A drone's body is a pair of thin plates, 42 mm apart. Its landing gear is clamped under the lower one. At four places, (±76, ±105.6) mm from the centre, a clamp screw has no block above it to hold on to, and we want a part there that also brings the upper plate into play.

An M4 screw enters from below and reaches 6.5 mm past the lower plate's inner face. Another M4 comes through the upper plate and reaches 6.8 mm in. Fixed neighbours keep 12 mm away from the axis, but an arm's wires pass less than 5 mm from it.

In a hard landing, up to 400 N pushes upward along the axis. The bay is closed and nearly dry. We use 800 a year, and the pieces are fitted by hand with the frame upside down.

A round pillar from 6061-T6 bar, faced to 42 mm and tapped at both ends, does this in one turned piece. Its length matters most, since a short or long one would bend the thin plates.

I make it 8 mm in diameter, which leaves 2 mm of wall round an M4 thread and still clears the wires. The section there is about 38 mm², so 400 N makes 11 MPa; the plates will give long before the pillar does.

The threads are 8 mm deep and drilled 2.1 mm deeper, so neither screw can bottom before its head is tight. Between the two holes almost 22 mm stays solid.

Both ends are alike, so it can't be fitted the wrong way up. A 0.3 mm chamfer on the rims keeps burrs from lifting it off the plates.

CAD program (FreeCAD, mm):

```python
"""Gear pillar."""

import FreeCAD as App
import Part
from FreeCAD import Vector

PITCH = {3: 0.5, 4: 0.7, 5: 0.8, 6: 1}  # ISO metric coarse
BAY = 42
PILLAR_D = 8
SPACER_THREAD = 8


def tapped_hole(shape, d, depth, point, direction):
    """A blind tapped hole, into the shape from point, drilled three pitches deeper."""
    shape = shape.cut(Part.makeCylinder(d / 2, depth, point, direction))
    return shape.cut(Part.makeCylinder((d - PITCH[d]) / 2, depth + 3 * PITCH[d], point, direction))


def circles(shape, radius):
    return [e for e in shape.Edges if isinstance(e.Curve, Part.Circle) and abs(e.Curve.Radius - radius) < 1e-3]


d = PILLAR_D
screw = 4

spacer = Part.makeCylinder(d / 2, BAY)
spacer = spacer.makeChamfer(0.3, circles(spacer, d / 2))
spacer = tapped_hole(spacer, screw, SPACER_THREAD, Vector(0, 0, BAY), Vector(0, 0, -1))
spacer = tapped_hole(spacer, screw, SPACER_THREAD, Vector(0, 0, 0), Vector(0, 0, 1))

result = spacer
Part.show(result)
```
